Thirty a year of these, three to a fixture: bearing pads between a hand-moved aluminium carriage and an aluminium T-slot rail.

The rail's face is 25.4 mm wide. Its slot is 6.5 mm wide at the mouth and 8.2 mm deep. The carriage wall runs parallel to that face, 2.5 mm away, and a 0.3 mm shim lies against the wall. The wall is 47.6 mm long and covers the face to 11.5 mm from the slot's centre line.

From the middle of the wall, M4 screws come through at 12.7 mm either way along the slot and reach up to 9.2 mm past the shim. In one position a 1/4 inch brake screw also passes through the middle, to a T-nut 16 mm long inside the slot. The same pad must serve all three positions.

Sliding loads are some tens of newtons; the brake, tightened by hand, squeezes its pad harder. There is no lubrication, and there is grinding dust about.

The pad has to slide dry and also guide the carriage sideways. HDPE does that against aluminium without grease, and mills easily from sheet.

The bearing plate is 47.6 x 20 x 2.2 mm. It fills the gap left by the shim and stays within the wall.

A tongue 6.3 mm wide enters the slot with 0.2 mm of play and takes the side guidance. It is 7.3 mm high, which leaves 0.9 mm to the slot's floor. It also gives the M4 screws their depth: plate and tongue together are 9.5 mm, against 9.2 mm of screw, so the screws don't touch the rail.

In the middle the tongue is cut away for 16.4 mm, which houses the 16 mm T-nut and keeps it from drifting along the slot. A 6.8 mm hole passes the brake screw. Both features are on every pad, so any pad fits any position.

The model, in build123d:

```python
"""Slide pad."""

from build123d import *

M2, M3, M4, M5 = (2, 0.4, 1.6), (3, 0.5, 2.5), (4, 0.7, 3.3), (5, 0.8, 4.2)
UNC = (6.35, 1.27, 5.1)  # 1/4-20
CLEAR = {M2: 2.4, M3: 3.4, M4: 4.5, M5: 5.5, UNC: 6.8}
T_NUT_L = 16
CARRIAGE_L = 47.6
PAD_T, PAD_W, PAD_TONGUE_W, PAD_SCREWS = 2.2, 20, 6.3, 12.7
PAD_TONGUE_H = 7.3
PAD_GAP = T_NUT_L + 0.4  # the brake's T-nut lies between the tongues
DOWN = (Align.CENTER, Align.CENTER, Align.MAX)
CUT = Mode.SUBTRACT
PAD_HOLES = (-PAD_SCREWS, PAD_SCREWS)

with BuildPart() as pad:
    Box(CARRIAGE_L, PAD_W, PAD_T, align=DOWN)
    with BuildSketch(Plane.XY.offset(-PAD_T)):
        Rectangle(CARRIAGE_L, PAD_TONGUE_W)
        Rectangle(PAD_GAP, PAD_W, mode=CUT)
    extrude(amount=-PAD_TONGUE_H)
    Hole(CLEAR[UNC] / 2)
    with Locations(*[(x, 0) for x in PAD_HOLES]):
        Hole(M4[0] / 2)

result = pad.part
```
